The layers of a wound transformer core are brittle and loose at their edges. Each of the core's two flat faces needs a piece that binds those edges, holds the layers in register while one end is open, and keeps flakes out of the oil.

- With the window's centre as datum, the face lies between a window of 183 x 108 mm with R6.4 corners and an outside of 291.3 x 216.3 mm with R60.55 corners. Only the end that opens bulges, up to 8.9 mm further out.
- The end beyond x = −68 mm opens and must stay free. A tape 0.15 mm thick ends at that line on each leg.
- Coils slide onto the legs from that end. The piece may stand 1.1 mm above the face and 0.3 mm off the side walls, which are steel sheet.
- Nothing may enter between the layers, since stress there raises the loss.
- It works at up to 110 °C in oil or air.
- 6,000 are needed a year, two for each core.

Only something that takes the shape of the edges themselves can bind some 1,900 of them. Epoxy does, but a thin resin would seep between the layers and stress them. A stiff thixotropic paste is therefore spread with a trowel on the face that lies up, and cured there.

The coat is 0.8 mm thick, inside the 1.1 mm allowed. It covers both legs and the closed end as one U, which stays stiff while the other end is open. A rim 0.15 mm thick runs 1.5 mm down the steel on both walls, so that the coat also grips the sheets and closes the seam where flakes could escape. The upper edges are rounded to 0.5 mm.

At x = −68 mm the coat meets the tape at the tape's own height of 0.15 mm, and rises to full thickness over 5 mm. A coil pushed on from that end rides up the slope instead of catching on a step. Life in hot oil is to be tested.

The part in CadQuery (millimetres):

```python
"""Edge coating. A U of epoxy on the ribbon's edges; the core's -x end stays bare so that it can be opened."""

import cadquery as cq

WINDOW_L, WINDOW_W, WINDOW_R = 183, 108, 6.4  # inside the steel sheet that lines it
GROUP_T = 0.425
GROUPS, PACKETS = 7, 18  # groups in a packet, packets in the core
SHEET_T = 0.3  # steel sheet on the window's wall and on the outside
COAT_T, COAT_EDGE_R = 0.8, 0.5
LIP_T, LIP_H = 0.15, 1.5  # the coating's rim runs down over the steel sheet on both walls
COAT_END_X = -68  # it ends here against the leg tapes
FEATHER = 5  # over this length it thins to their level, so that a coil rides up it
TAPE_T = 0.15
PACKET_T = GROUPS * GROUP_T
BUILD = PACKETS * PACKET_T + 2 * SHEET_T  # a leg, over the steel sheet on both walls
LEG_Y = (WINDOW_W + BUILD) / 2


def block(build, height):
    """A block from z = -LIP_H up, bounded by the turn that lies `build` outside the window."""
    return (
        cq.Workplane("XY", origin=(0, 0, -LIP_H))
        .rect(WINDOW_L + 2 * build, WINDOW_W + 2 * build)
        .extrude(height)
        .edges("|Z")
        .fillet(WINDOW_R + build)
    )


coated_side = (
    cq.Workplane("XY")
    .box(WINDOW_L + 2 * BUILD, 2 * (LEG_Y + BUILD), 4 * LIP_H, centered=(False, True, True))
    .translate((COAT_END_X, 0, 0))
)
ribbon = block(BUILD, LIP_H).cut(block(0, LIP_H))
feather = (
    cq.Workplane("XZ")
    .polyline([(COAT_END_X, TAPE_T), (COAT_END_X + FEATHER, COAT_T), (COAT_END_X, COAT_T)])
    .close()
    .extrude(LEG_Y + BUILD, both=True)
)

coating = (
    block(BUILD + LIP_T, LIP_H + COAT_T)
    .cut(block(-LIP_T, LIP_H + COAT_T))
    .intersect(coated_side)
    .faces(">Z")
    .edges("not <X")
    .fillet(COAT_EDGE_R)
    .cut(ribbon)
    .cut(feather)
)

result = coating
```
